In the aluminium nose of a servo motor, a ball bearing of 62 mm outside diameter needs a seat that stays true while the nose warms from 20 to about 100 °C. The nose has a bore of 68 mm JS7, 21 mm deep, ending at a shoulder with a 43 mm hole; measured from that shoulder, a wave washer fills the first 3 mm and the bearing lies from 3 to 19 mm. The bearing must slide along the axis under 180 N from the washer, and presses sideways with up to 3,700 N; 2,000 seats are needed a year.

The seat must grow with the bearing and not with the nose, so it is a ring of C45 steel, turned from tube.

Over 80 K the aluminium bore outgrows a 68 mm steel ring by about 0.05 mm. The outside is therefore 68.08 mm: the ring is shrunk in, and at nominal size still grips by nearly 0.03 mm when hot. As the grip eases, the squeezed ring springs open a little, so the seat does not follow the bearing fully: its bore outgrows the bearing by 0.02 to 0.03 mm. The bearing's play of 0.02 mm when cold becomes 0.04 to 0.05 mm when hot, against 0.07 mm in a bare aluminium bore.

The finished bore is 62.02 mm, so the bearing can slide. Shrinking closes the ring unevenly, so the bore is turned with stock and finished only when the ring is in the nose. The wall ends up 3 mm thick.

The length is 21 mm, the full depth of the seat, so washer and bearing both run inside the ring. All four edges have 0.5 mm chamfers, which lead the ring into the nose and the bearing into the ring.

CAD program (CadQuery, mm):

```python
"""Bearing bush."""

import cadquery as cq

FLOOR_Z = -38
LEAD_IN = 0.5
FRONT_BEARING, FRONT_Z = (30, 62, 16, 40.4, 1), -56
WAVE_ROOM = 3
BUSH_D, BUSH_SHRINK, BUSH_PLAY = 68, 0.08, 0.02  # the front bearing's steel seat; its bore is sized last, to 62 G6, after it is shrunk in
BUSH_Z = FRONT_Z - WAVE_ROOM

result = (
    cq.Workplane("XY")
    .circle((BUSH_D + BUSH_SHRINK) / 2)
    .circle((FRONT_BEARING[1] + BUSH_PLAY) / 2)
    .extrude(FLOOR_Z - BUSH_Z)
    .edges("%CIRCLE")
    .chamfer(LEAD_IN)
)
```
